- The soft tip of a robot hand's thumb. It presses objects against the index and middle fingertips.
- It fits over a nylon bone. Datum: the bone's joint centre; z to the tip, palm at -y.
- Bone: 14.5 mm wide and 13 deep, ending at z = 22.5. Its back is straight, and its palm side rounds into the tip with a 10 mm radius.
- The bone's base is a rolling face of 6.5 mm radius. The bone below rolls round it by 80 degrees and must not rub on the soft tip.
- On the +x side a screw head, 4 mm across and 2 high, stands on the joint centre. On the palm side a small tendon screw at z = 6.5, whose 3 mm head stands 1 mm out of the bone, must stay in reach of a driver.
- It carries 0.2 kg in a pinch and a 10 N push, in a dry room.
- Laboratory staff pull it off and on by hand. 10 a year.

A pinch wants a broad, yielding face, so most of the silicone is on the palm side, about 4 mm thick over the bone. There are 4 mm beyond the bone's tip, 2 mm on each side and 1.8 mm on the back. The outside is 18.5 mm wide, with a round nose and edges rounded to 4 mm, so contact on the palm side stays soft when the thumb meets an object at an angle. On the back this rounding leaves only 1 mm over the bone's long edges and 0.6 mm over the two corners of its tip, the pad's weakest spots. Edges rounded to 2.5 mm would leave 1.6 and 1.1 mm there.

The pad is a closed sleeve that stretches over the bone and needs no glue. A 4 mm hole in one cheek fits round the joint screw's head and keeps the pad from sliding off. A 3.4 mm hole in the palm side leaves the tendon screw open to a driver.

The sleeve proper starts 0.5 mm beyond the joint centre. Below that only the cheeks go on. Their edges slope in from the sleeve, and from 0.9 mm below the joint centre they follow a 6.3 mm radius, 0.2 mm inside the rolling face. With the joint fully bent, the slopes stay 1.7 mm clear of the bone below.

It is cast in silicone in two mould halves round a core, which leaves through the open end.

The model, in CadQuery:

```python
"""Thumb distal pad."""

import math
import cadquery as cq

# The thumb's rolling joint: two round bone ends of one radius
THUMB_IP_R = 6.5
THUMB_IP_WIDTH = 14.5
THUMB_DISTAL = 33
THUMB_SCREW = 13
TIP_R = 3                              # the palm side of a distal bone's tip is rounded up to so far from its back, whose edge has half this radius
MOUTH = 0.5
ANCHOR_SEAT = 3.4
AXLE_HEAD = 4
CHEEK_GAP = 0.2
THUMB_PAD_W = 18.5
THUMB_PAD_CORNER = 4.5
THUMB_TIP = 4
THUMB_BACK, THUMB_NOSE = 8.3, 7.8

r, w, tip = THUMB_IP_R, THUMB_PAD_W, THUMB_DISTAL - THUMB_IP_R


def nose(angle):
    """A point (y, z) on the round nose."""
    a = math.radians(angle)
    return (
        THUMB_BACK - THUMB_NOSE + THUMB_NOSE * math.cos(a),
        tip - THUMB_NOSE + THUMB_NOSE * math.sin(a),
    )


# Side view of the cheeks: round about the joint's centre, wider above
right = [(r - 2, -2), (r + 5, 2.5), (r + 5, tip + 1)]
side = (
    cq.Workplane("YZ")
    .circle(r - CHEEK_GAP)
    .extrude(20, both=True)
    .union(
        cq.Workplane("YZ")
        .polyline(right + [(-y, z) for y, z in reversed(right)])
        .close()
        .extrude(20, both=True)
    )
)

# Room for the distal bone: a straight back, and a palm face that rounds into the tip
room = (
    cq.Workplane("XY")
    .box(THUMB_IP_WIDTH, 2 * r, tip - THUMB_TIP, centered=(True, True, False))
    .edges("|X and >Z and <Y")
    .fillet(2 * r - TIP_R)
    .edges("|X and >Z and >Y")
    .fillet(TIP_R / 2)
    .union(cq.Workplane("XY").box(THUMB_IP_WIDTH, 40, 20).translate((0, 0, MOUTH - 10)))
)

outside = (
    cq.Workplane("YZ")
    .moveTo(THUMB_BACK, -8)
    .lineTo(*nose(0))
    .threePointArc(nose(75), nose(150))
    .spline(
        [(-9.9, 14), (-10.8, 6), (-9.6, -8)],
        tangents=[(-math.sin(math.radians(150)), math.cos(math.radians(150))), (0.15, -1)],
        includeCurrent=True,
    )
    .close()
    .extrude(w / 2, both=True)
    .faces("|X")
    .edges()
    .filter(lambda e: e.Center().z > -7)
    .fillet(THUMB_PAD_CORNER - 0.5)
)

axle_head = cq.Workplane("YZ").circle(AXLE_HEAD / 2).extrude(20)
anchor_seat = (
    cq.Workplane("XZ")
    .center(0, THUMB_SCREW - r)
    .circle(ANCHOR_SEAT / 2)
    .extrude(20)
)

result = outside.intersect(side).cut(room).cut(axle_head).cut(anchor_seat)
```
